- Job: guides one forklift fork crosswise under the deck of a 383 kg wrapping robot, and keeps the machine from tipping off it.
- Fork: up to 120 mm wide and 40 high, entering from either side. It lifts against the deck's flat underside, which closes the pocket's top.
- Datum: the line across the machine where its side plates turn inward. Behind it their outer faces are 708 mm apart; ahead of it each runs inward at 23 degrees. The mouths follow these faces.
- The pocket's rear wall stands 42 mm behind the datum.
- Room: a turning 38 mm shaft stands on the centre line, its axis 164 mm ahead of the datum. An arm sweeps below, 62 mm under the deck. Past the right side plate it rises to the fork's height, and a spring holds it across that mouth; it must be held forward before a fork enters or comes out there.
- Load: if the machine leans back, the fork presses down on the pocket's floor with up to 0.6 kN.
- 300 a year, indoors.

The fork carries the weight on the deck, so this piece only has to guide it and hold it from below. A channel open to the deck does both, and makes a closed box once it is welded there.

I fold it from 4 mm S235, 160 mm wide and 50 high. That leaves 152 x 46 mm for a 120 x 40 fork, and 12 mm between the floor and the arm below. With 0.6 kN spread along the fork, the floor bends over 152 mm: 600 x 152/4 = 22.8 N m on a 600 mm strip, about 14 MPa.

The ends follow the side plates: 708 mm long at the back, then narrowing at 23 degrees a side to 616. The slant stops 2 mm short of the front bend, so that bend and the front wall are cut square and fold cleanly. Laser and press brake need no tooling of their own.

CAD program (CadQuery, mm):

```python
"""Front fork pocket. Its mouths follow the machine's side plates (SKIRT in the names below).
x runs forward from the rear wall's outer face, 42 mm behind the datum; z runs up from the floor's underside."""

import math
import cadquery as cq

HALF_WIDTH = 354
SKIRT_KINK_X = 532
SKIRT_ANGLE = 23
POCKET_X, POCKET_W, POCKET_H, POCKET_T = (170, 490), 160, 50, 4


def symmetric(half):
    """The corners of a left half, followed by their mirror images."""
    return [*half, *[(x, -y) for x, y in reversed(half)]]


def pocket_section():
    bend = 2 * POCKET_T  # outside radius; the inside radius equals the thickness
    return (
        cq.Workplane("XZ")
        .moveTo(0, POCKET_H)
        .lineTo(0, bend)
        .tangentArcPoint((bend, 0), relative=False)
        .lineTo(POCKET_W - bend, 0)
        .tangentArcPoint((POCKET_W, bend), relative=False)
        .lineTo(POCKET_W, POCKET_H)
        .lineTo(POCKET_W - POCKET_T, POCKET_H)
        .lineTo(POCKET_W - POCKET_T, bend)
        .tangentArcPoint((POCKET_W - bend, POCKET_T), relative=False)
        .lineTo(bend, POCKET_T)
        .tangentArcPoint((POCKET_T, bend), relative=False)
        .lineTo(POCKET_T, POCKET_H)
        .close()
    )


kink, end = SKIRT_KINK_X - POCKET_X[1], POCKET_W - 2 * POCKET_T - 2
narrow = HALF_WIDTH - (end - kink) * math.tan(math.radians(SKIRT_ANGLE))
plan = (
    cq.Workplane("XY")
    .polyline(symmetric([(-1, HALF_WIDTH), (kink, HALF_WIDTH), (end, narrow), (POCKET_W + 1, narrow)]))
    .close()
    .extrude(POCKET_H + 1, both=True)
)
pocket = pocket_section().extrude(HALF_WIDTH + 1, both=True).intersect(plan)

result = pocket
```
